Transfer tubes carry a source on a 0.9 mm cable from a treatment unit to the patient. Each tube end needs a plug for the unit's face.

Measured outward from the bottom of the socket:
- Socket: 6 mm bore, 12 mm deep, with a 2.1 mm channel behind it
- A locking ring, from 18 to 22 mm, with a 6.4 mm hole in line with the socket, its edges bevelled by 0.3 mm; to lock, the hole moves 1.36 mm sideways
- Neighbouring sockets are 7.5 mm apart, and all may be in use
- Tube: 3 mm outside
- Staff may tug with 50 N
- The cable must meet no edge on its way out
- Daily plugging and wiping
- Eight per unit, 1,200 a year

Everything is round and slim, so it is a lathe part: cold-drawn stainless 303, which machines freely and stands daily wiping, drilled from both ends.

The shank is 5.9 mm across for the 6 mm socket, with a chamfered nose. The ring needs a groove to enter. Once shifted, the edge of its hole stands 3.2 − 1.36 = 1.84 mm from the axis, so the neck is 3.6 mm across and just clears it. The shoulder then overlaps the ring by 1.1 mm. The groove runs from 17.9 to 22.6 mm, slightly longer than the ring is thick, and its inner edge is bevelled so the ring can draw the plug home.

A straight tug of 50 N on the neck's 6.7 mm² is 7.4 MPa. Sideways at the grip's end, 30 mm from the neck's inner end, it bends the neck with 1,500 N·mm; on a section modulus of 4.05 mm³ that is about 370 MPa. Annealed 303 yields at about 240 MPa and would stay bent, so the bar is bought cold drawn, with a proof stress of at least 500 MPa, about a third above what the tug puts in the neck. Behind the ring, the grip is 7 mm thick and leaves about 0.5 mm to its neighbour.

The tube is bonded 23 mm deep in a 3.1 mm bore. From there a short cone leads into the 2.1 mm bore, which matches the channel. The cone only guides the returning cable; for the way out, the tube's own mouth must be countersunk before bonding.

The shank can sit 0.05 mm off centre in its socket, and a sharp mouth of its bore would then stand that far into the outgoing cable's way. So this mouth is countersunk to 2.5 mm: even off centre, its rim lies at least 0.15 mm outside the channel's wall.

The model, in CadQuery:

```python
"""Tube connector. Bonded on a transfer tube's end; the lock ring catches in its groove. It is slimmer than the channels' pitch of 7.5.
Turned from cold-drawn stainless 303 with a proof stress of at least 500 MPa, so that a sideways tug doesn't bend the neck."""

import cadquery as cq

TUBE_D = 3
CHANNEL_BORE = 2.1
SOCKET_D = 6

CONNECTOR_D, CONNECTOR_NECK, CONNECTOR_GROOVE = SOCKET_D - 0.1, 3.6, (17.9, 22.6)  # the ring's bevel draws home a connector that stands up to 0.7 short
CONNECTOR_MOUTH = 2.5  # the bore's countersink at the nose: the outgoing cable meets no edge there, even if the shank sits off centre

# (diameter, z) points
CONNECTOR_PROFILE = [
    (CHANNEL_BORE, (CONNECTOR_MOUTH - CHANNEL_BORE) / 2),
    (CONNECTOR_MOUTH, 0),
    (CONNECTOR_D - 2 * 0.8, 0),
    (CONNECTOR_D, 0.8),
    (CONNECTOR_D, CONNECTOR_GROOVE[0] - 0.4),
    (CONNECTOR_D - 2 * 0.4, CONNECTOR_GROOVE[0]),
    (CONNECTOR_NECK, CONNECTOR_GROOVE[0]),
    (CONNECTOR_NECK, CONNECTOR_GROOVE[1]),
    (CONNECTOR_D, CONNECTOR_GROOVE[1]),
    (CONNECTOR_D, 24),
    (7, 24),
    (7, 36),
    (4.5, 48),
    (TUBE_D + 0.1, 48),
    (TUBE_D + 0.1, 25),
    (CHANNEL_BORE, 24.7),
]

connector = (
    cq.Workplane("XZ")
    .polyline([(d / 2, z) for d, z in CONNECTOR_PROFILE])
    .close()
    .revolve(360, (0, 0), (0, 1))
)

result = connector
```
